- Swings behind a cabinet's frame and holds the door shut.
- Datum: the shaft's axis, and the seat that the cam is screwed up against.
- Drive: 8 mm square, 0.8 mm corners, with an M5 screw and a 16 mm washer.
- The frame's lip runs from 35 to 55 mm off the axis. Its inner face is 8 mm nearer the door than the seat.
- The lock's round tower and its stop parts take up 14.2 mm of radius, right up to the seat.
- The cam turns 90 degrees, either way round, and must draw the door in by 1.5 mm as it arrives.
- The door pulls with 200 N, about 40 mm out.
- We need 100,000 a year.

A flat arm would miss the lip by 8 mm, so the arm is cranked by that much at 45 degrees, beginning at the tower's edge. It reaches 45 mm and so laps the lip by 10 mm.

The tip has a 10 mm wide land with a ramp on each edge, since either edge may lead. The ramps fall 2 mm at 20 degrees, which gathers the door in. Reliefs at their roots let them bend without dragging the arm along.

Bending settles the thickness. Beside the square, 200 N x 37.2 mm acts on 10.7 mm of width. In 4 mm sheet that is 261 MPa, and in 3 mm it would be 464, past the 355 MPa yield of S355. So it is 4 mm S355, formed in a progressive die with 4.5 mm inside radii on the crank and zinc plated. The square hole is 8.15 mm, which slips over a cast square.

CAD program (CadQuery, mm):

```python
"""Cam. A cranked tongue with a lead-in ramp on each edge, for left and right hand.

The origin is on the shaft's axis, in the hub's face under the washer. Z points to the door, so the seat is at z = 4.
"""

from math import cos, radians, sin, tan
import cadquery as cq

SQUARE, SQUARE_R = 8, 0.8
KEYED = 0.15
CAM_T, CAM_W, CAM_HUB, CAM_REACH = 4, 20, 16, 45
CRANK_Y, CRANK_H, CRANK_ANGLE, CAM_R = 16.5, 8, 45, 4.5
LAND_W, RAMP_L, RAMP_W, RAMP_ANGLE, RELIEF = 10, 9, 4.5, 20, 4.5


def cam_plan(root, height):
    """Hub and arm, up to the relief at the root of the ramps."""
    hub_x, hub_y = CAM_HUB / 2 * cos(radians(10)), -CAM_HUB / 2 * sin(radians(10))
    plan = (
        cq.Workplane("XY")
        .moveTo(-hub_x, hub_y)
        .threePointArc((0, -CAM_HUB / 2), (hub_x, hub_y))
        .lineTo(CAM_W / 2, CAM_W / 4)
        .lineTo(CAM_W / 2, root - RELIEF)
        .lineTo(LAND_W / 2 - 0.5, root - RELIEF)
        .lineTo(LAND_W / 2 - 0.5, root)
        .lineTo(0.5 - LAND_W / 2, root)
        .lineTo(0.5 - LAND_W / 2, root - RELIEF)
        .lineTo(-CAM_W / 2, root - RELIEF)
        .lineTo(-CAM_W / 2, CAM_W / 4)
        .close()
        .extrude(height)
        .edges("|Z")
        .filter(lambda e: abs(e.Center().y - (root - RELIEF)) < 0.01)
        .fillet(1.5)
    )
    square = (
        cq.Workplane("XY")
        .rect(SQUARE + KEYED, SQUARE + KEYED)
        .extrude(height)
        .edges("|Z")
        .fillet(SQUARE_R)
    )
    return plan.cut(square)


mid, r, run = CAM_T / 2, CAM_R + CAM_T / 2, CRANK_H / tan(radians(CRANK_ANGLE))
top = CRANK_H + CAM_T

# Cranked strip, with its bends rounded about common centres
miter = mid * tan(radians(CRANK_ANGLE / 2))
bends = [
    (CRANK_Y + miter, 0, CAM_R + CAM_T),
    (CRANK_Y + run + miter, CRANK_H, CAM_R),
    (CRANK_Y + run - miter, top, CAM_R + CAM_T),
    (CRANK_Y - miter, CAM_T, CAM_R),
]
strip = (
    cq.Workplane("YZ")
    .polyline([
        (-CAM_HUB, 0), bends[0][:2], bends[1][:2], (CAM_REACH, CRANK_H),
        (CAM_REACH, top), bends[2][:2], bends[3][:2], (-CAM_HUB, CAM_T),
    ])
    .close()
    .extrude(CAM_W, both=True)
)
for y, z, radius in bends:
    strip = strip.edges(cq.selectors.NearestToPointSelector((0, y, z))).fillet(radius)

arm = strip.intersect(cam_plan(CAM_REACH - RAMP_L, top))


def ramp_point(radius, angle, along=0):
    """Point on the ramp's bend, or further along its tangent."""
    a = radians(angle)
    return (
        LAND_W / 2 + radius * sin(a) + along * cos(a),
        mid + CRANK_H - r + radius * cos(a) - along * sin(a),
    )


# Land and ramps
inner, outer = CAM_R, CAM_R + CAM_T
ramps = (
    cq.Workplane("XZ", origin=(0, CAM_REACH, 0))
    .moveTo(0, top)
    .lineTo(LAND_W / 2, top)
    .threePointArc(ramp_point(outer, RAMP_ANGLE / 2), ramp_point(outer, RAMP_ANGLE))
    .lineTo(*ramp_point(outer, RAMP_ANGLE, RAMP_W))
    .lineTo(*ramp_point(inner, RAMP_ANGLE, RAMP_W))
    .lineTo(*ramp_point(inner, RAMP_ANGLE))
    .threePointArc(ramp_point(inner, RAMP_ANGLE / 2), (LAND_W / 2, CRANK_H))
    .lineTo(0, CRANK_H)
    .close()
    .extrude(RAMP_L)
    .mirror("YZ", union=True)
)

result = (
    arm.union(ramps)
    .edges()
    .filter(lambda e: abs(e.Length() - CAM_T) < 0.01 and abs(e.Center().x) > CAM_W / 2 + 0.5)
    .fillet(2)
)
```
